- Carries the undriven end of a 250 mm roller brush that turns at 1,200 rpm.
- Measure outward from the roller's end face.
- The roller has a plain 12.05 mm bore. For cleaning, the shaft must pull out of it by hand.
- A 608 bearing (8 × 22 × 7) sits from 3 to 10 mm. It stays on the shaft.
- The bearing's fixed cap begins at 2 mm and ends at 12 mm. Past the bearing its bore is 14 mm. The shaft must not stand out of the cap.
- Load: up to 20 N across the shaft, an estimate. No torque.
- Carpet dust and hair. 200 needed each year.

Two fits decide this shaft: loose in the roller, tight in the bearing. It is turned from free-cutting steel and blackened.

The nose is 11.9 mm across and 20 mm long. That leaves 0.15 mm in the roller's bore, so it slides by hand, and a chamfer helps it in. The journal is 8.01 mm, a light press in the bearing, so bearing and shaft come away together.

A collar of 20 mm, 1.5 mm thick, butts on the roller's end and sets how far the shaft goes in. It stops 0.5 mm short of the fixed cap. From there the shaft returns to 11.9 mm, so that only the bearing's inner ring touches the shoulder.

The shaft ends 11 mm out, inside the cap. Strength doesn't set the sizes: 20 N at 3.5 mm from the shoulder gives about 1.4 MPa in the journal.

The part in build123d (millimetres):

```python
"""Idle shaft."""

from functools import cache
from build123d import *

ROLLER_HALF = 125
HEAD_HALF = 137


def rounded(corners):
    """A polygon of (x, y) or (x, y, radius) corners."""
    face = Face(Wire.make_polygon([c[:2] for c in corners]))
    for x, y, radius in (c for c in corners if len(c) > 2 and c[2]):
        face = face.fillet_2d(radius, [face.vertices().sort_by_distance((x, y, 0))[0]])
    return face if face.normal_at().Z > 0 else -face


def turned(*profile):
    """A solid of revolution about z through (diameter, z) or (diameter, z, radius) corners."""
    return Solid.revolve(Plane.XZ * rounded([(d / 2, *rest) for d, *rest in profile]), 360, Axis.Z)


ROLLER_SHAFT_D = 11.9
ROLLER_JOURNAL = 8.01
ROLLER_SHOULDER = HEAD_HALF - 9


def stub_profile(start, end, collar=()):
    """A nose for the roller's bore and a journal for 608 bearings; z is the distance from the roller's middle."""
    return [(ROLLER_SHAFT_D - 2, start), (ROLLER_SHAFT_D, start + 1), *collar, (ROLLER_SHAFT_D, ROLLER_SHOULDER), (ROLLER_JOURNAL, ROLLER_SHOULDER), (ROLLER_JOURNAL, end - 0.5), (ROLLER_JOURNAL - 1, end)]


IDLE_PROFILE = stub_profile(ROLLER_HALF - 20, HEAD_HALF - 1, [(ROLLER_SHAFT_D, ROLLER_HALF), (20, ROLLER_HALF), (20, ROLLER_HALF + 1.5), (ROLLER_SHAFT_D, ROLLER_HALF + 1.5)])


@cache
def make_idle_shaft():
    """It pulls out of the roller by hand, with its bearing and cap."""
    with BuildPart() as p:
        add(turned((0, IDLE_PROFILE[0][1]), *IDLE_PROFILE, (0, IDLE_PROFILE[-1][1])))
    return p.part


result = make_idle_shaft()
```
